- One of two facing fingers that hold a kettle's handle. A swinging arm and a pair of parallel struts carry it and keep it upright.
- Datum: the arm's pin. y points to the fingertip, x away from the handle.
- Arm: 5 mm pin at (0, 0) in a fork with a 5.2 mm slot, whose floor is at y = −10. The fork's end has a 7 mm radius and swings outward by 66°.
- Struts: 6.5 mm pin at (−14, 22); the struts' inner faces are 22.4 mm apart.
- Handle: 4 mm thick, its middle plane at x = −24, gripped at y = 60.
- A rubber boot with a 2 mm wall covers the finger from y = 33 to its outer end at y = 73. The grip squeezes its wall by 0.2 mm.
- Pad force: 115 N on the handle, up to 300 N near full opening.
- Steam and splashes. 12,000 a year.

The finger must turn on two pins and end in a slim blade for the boot. It is milled from 6061-T6 flat bar, its pin holes are reamed, and it is tumbled and anodised.

The body is 22 mm thick, which leaves 0.2 mm a side between the struts. Below y = 8 it thins to a 5 mm tongue for the arm's fork. The fork's end has a 7 mm radius, so it swings past the thick part with 1 mm to spare. The holes are 5.05 and 6.55 mm, for free running.

The blade's face lies at x = −20.2: half the handle and 1.8 mm of squeezed rubber from the middle plane. It is 6 mm thick and ends at y = 71, under the boot's 2 mm end wall. At 300 N its root sees 300 × 27 / 132 = 61 MPa.

On the handle, the struts balance the pad's moment with 115 × 60 / 14 = 490 N. The arm's pin then presses on the tongue with about 20 MPa.

The part in CadQuery (millimetres):

```python
"""Finger."""

import cadquery as cq

LEAD = 0.5  # lead-in chamfer
EYE_LEAD = 0.4
OUTER_PIVOT, INNER_PIVOT, ARM_L, ARM_R, ARM_T, PIVOT_D, RUNNING = (24, 137), (10, 159), 80, 7, 22, 5, 0.05
TONGUE = 5
STRUT_PIN_D = 6.5
TIP_Y = 250
TIP_END = 290
TIP_WALL = 2
TIP_SQUEEZE = 0.2
BLADE_T = 6
HANDLE_T = 4


def rounded(points, height):
    """A plate, centred on z = 0, in whose outline a third number rounds that corner."""
    plate = cq.Workplane("XY", origin=(0, 0, -height / 2)).polyline([p[:2] for p in points]).close().extrude(height)
    for x, y, radius in points:
        plate = plate.edges(cq.selectors.NearestToPointSelector((x, y, 0))).fillet(radius)
    return plate


OUTER_KNUCKLE, INNER_KNUCKLE = [(x, y + ARM_L) for x, y in (OUTER_PIVOT, INNER_PIVOT)]
KNUCKLE = (INNER_PIVOT[0] - OUTER_PIVOT[0], INNER_PIVOT[1] - OUTER_PIVOT[1])
TONGUE_END = ARM_R + 1
BLADE_X = HANDLE_T / 2 + TIP_WALL - TIP_SQUEEZE
FINGER_EYES = [((0, 0), PIVOT_D + RUNNING), (KNUCKLE, STRUT_PIN_D + RUNNING)]


def finger_outline():
    """Origin on the outer knuckle."""
    face, root, end = BLADE_X - OUTER_KNUCKLE[0], TIP_Y - OUTER_KNUCKLE[1], TIP_END - TIP_WALL - OUTER_KNUCKLE[1]
    return [(ARM_R, -ARM_R, ARM_R - 0.5), (ARM_R, KNUCKLE[1] - 4, 10), (face + BLADE_T, root - 4, 6.5), (face + BLADE_T, end, 2), (face, end, 2),
            (face, KNUCKLE[1] - 3, 6), (-4, -ARM_R, ARM_R - 0.5)]


part = rounded(finger_outline(), ARM_T)
for side in (1, -1):
    part = part.cut(cq.Workplane("XY").box(50, 20, ARM_T).translate((0, TONGUE_END - 10, side * (TONGUE + ARM_T) / 2)))
for side in (1, -1):  # the tongue's lead-in
    lead = [(-ARM_R + LEAD, side * TONGUE / 2), (-ARM_R - LEAD, side * TONGUE / 2), (-ARM_R - LEAD, side * (TONGUE / 2 - 2 * LEAD))]
    part = part.cut(cq.Workplane("YZ").polyline(lead).close().extrude(2 * ARM_R, both=True))
for at, size in FINGER_EYES:
    part = part.cut(cq.Workplane("XY").center(*at).circle(size / 2).extrude(ARM_T, both=True))

# the chamfers at the mouths of the eyes
result = part.edges("%CIRCLE").filter(lambda e: e.IsClosed()).chamfer(EYE_LEAD)
```
